- Base of a 57 kg benchtop cabinet. It carries everything, and people lift the cabinet by it at four places.
- Datum: x from the middle, y from the front edge, z from the bench. Top face at z 29; outline flush with the cabinet, 438 × 520.
- Two upright frames stand on top, on flanges at y 48 to 75 and 493 to 520, and are joined to it for good.
- Four feet with M6 studs: x ±165, y 88 and 470.
- RF generator, 6.5 kg, M4 from below: x −30 and 180, y 140 and 410.
- Power supply, M4 from below: x −184.5 and −107.5, y 325 and 435.
- Relay, M4 from above: x 36.2 and 83.8, y 458.
- Circuit board on six press-in standoffs for 4.2 mm holes: x −190 and −70, y 110, 200 and 290.
- Dry laboratory; 100 a year.

The plinth must be a flat mounting plate and a lifting frame at once. I fold it from 2 mm DC01 steel as a tray turned upside down. The 28 mm skirt stiffens the plate, hides the feet and ends 1 mm above the bench.

Each side of the skirt has two hand slots, 80 × 16 with 5 mm corners, centred at y 135 and 440. Shared over four slots, 57 kg is 140 N each. The slots' upper edges stay 8 mm below the top face, clear of the bend. Alone, they are not fit to lift by: the fingers would bear on a bare 2 mm edge, some 70 mm long, and 140 / (70 × 2) = 1 N/mm² cuts in. So each slot has a steel bar 12 × 6, 80 long, tack-welded behind the skirt and under the plate, flush with the slot's upper edge. Its upper outer edge is chamfered 3 mm to clear the bend, whose inside radius is 2 mm. The edges that the fingers touch are rounded, the bar's to 2 mm and the slot's outer edge to 1 mm. The grip is 14 mm wide, 11 mm of it flat, and the pressure on the flat is 140 / (70 × 11) = 0.18 N/mm².

Laser cutting puts all holes in the flat blank: 6.6 for the feet, 4.5 for the units screwed from below, 5.4 for the relay's clinch nuts and 4.2 for the standoffs. The corners close to a 0.25 mm gap, with a small relief at each bend. The grip bars are tacked in, the frames are spot-welded on, and powder coat follows.

The part in CadQuery (millimetres):

```python
"""Plinth. The origin is the middle of the top face: y is 260 and z 29 less than in the brief."""

import cadquery as cq

WIDTH = 438
DEPTH = 520
FRAME_T = 2
GAP = 0.25  # at folded corners
M4_CLEAR = 4.5
M4_CLINCH = 5.4
PLINTH_Z, SKIRT = 29, 28
HAND_SLOT, HAND_SLOT_Y, HAND_SLOT_Z = (80, 16), (135, 440), 13
GRIP_W, GRIP_H = 12, 6  # bar that fills the room between a hand slot's upper edge and the plate
FEET = [(x, y) for x in (-165, 165) for y in (88, 470)]
GENERATOR = (230, 290, 110)
GENERATOR_AT = (75, 275)
SUPPLY, SUPPLY_AT = (97, 130, 38), (-146, 380)
RELAY_AT = (60, 458)
RELAY_HOLES = (-23.8, 23.8)
BOARD_AT = (-130, 200)
BOARD_HOLES = [(x, y) for x in (-60, 60) for y in (-90, 0, 90)]


def unit_screws(size, at=(0, 0)):
    """Fixing holes under a cased unit."""
    return [(at[0] + i * (size[0] / 2 - 10), at[1] + j * (size[1] / 2 - 10)) for i in (-1, 1) for j in (-1, 1)]


UNIT_SCREWS = unit_screws(GENERATOR, GENERATOR_AT) + unit_screws(SUPPLY, SUPPLY_AT)
RELAY_SCREWS = [(RELAY_AT[0] + x, RELAY_AT[1]) for x in RELAY_HOLES]
STANDOFFS = [(BOARD_AT[0] + x, BOARD_AT[1] + y) for x, y in BOARD_HOLES]


def block(size, places):
    """Boxes standing on the given points."""
    return cq.Workplane("XY").pushPoints(places).box(*size, centered=(True, True, False))


def folded(across, length, h, t):
    """Sheet along y with two flanges toward -z, folded on an inside radius of t."""
    outer = block((across, length, h), [(0, 0, -h)]).edges("|Y and >Z").fillet(2 * t)
    inner = block((across - 2 * t, length, h - t), [(0, 0, -h)]).edges("|Y and >Z").fillet(t)
    return outer.cut(inner)


def pan(w, d, h, t):
    """A folded tray, its outer face on z = 0 and four flanges toward -z; closed corners lap."""
    tray = folded(w, d - 4 * t, h, t).union(
        folded(d, w - 4 * t, h, t).rotate((0, 0, 0), (0, 0, 1), 90)
    )
    # each corner keeps a small bend relief
    return (
        tray
        .union(block((t, d, h - 2 * t), [(s * (w - t) / 2, 0, -h) for s in (-1, 1)]))
        .union(block((w - 2 * t - 2 * GAP, t, h - 2 * t), [(0, s * (d - t) / 2, -h) for s in (-1, 1)]))
    )


hand_slots = (
    cq.Workplane("YZ")
    .pushPoints([(y - DEPTH / 2, HAND_SLOT_Z - PLINTH_Z) for y in HAND_SLOT_Y])
    .rect(*HAND_SLOT)
    .extrude(WIDTH, both=True)
    .edges("|X")
    .fillet(5)
)

# The right side's grip bars, tack-welded behind the skirt
grips = (
    block(
        (GRIP_W, HAND_SLOT[0], GRIP_H),
        [(WIDTH / 2 - FRAME_T - GRIP_W / 2, y - DEPTH / 2, -FRAME_T - GRIP_H) for y in HAND_SLOT_Y],
    )
    .edges("|Y and >X and >Z").chamfer(3)  # clears the bend
    .edges("|Y and <X and <Z").fillet(2)  # for the fingers
)

result = (
    pan(WIDTH, DEPTH, SKIRT, FRAME_T)
    .cut(hand_slots)
    .faces("<X or >X").edges("|Y and >>Z[-2]").fillet(1)  # the slots' outer edges, all round
    .union(grips)
    .union(grips.mirror("YZ"))
    .copyWorkplane(cq.Workplane("XY", origin=(0, -DEPTH / 2, 0)))
    .pushPoints(FEET).hole(6.6)
    .pushPoints(UNIT_SCREWS).hole(M4_CLEAR)
    .pushPoints(RELAY_SCREWS).hole(M4_CLINCH)
    .pushPoints(STANDOFFS).hole(4.2)
)
```
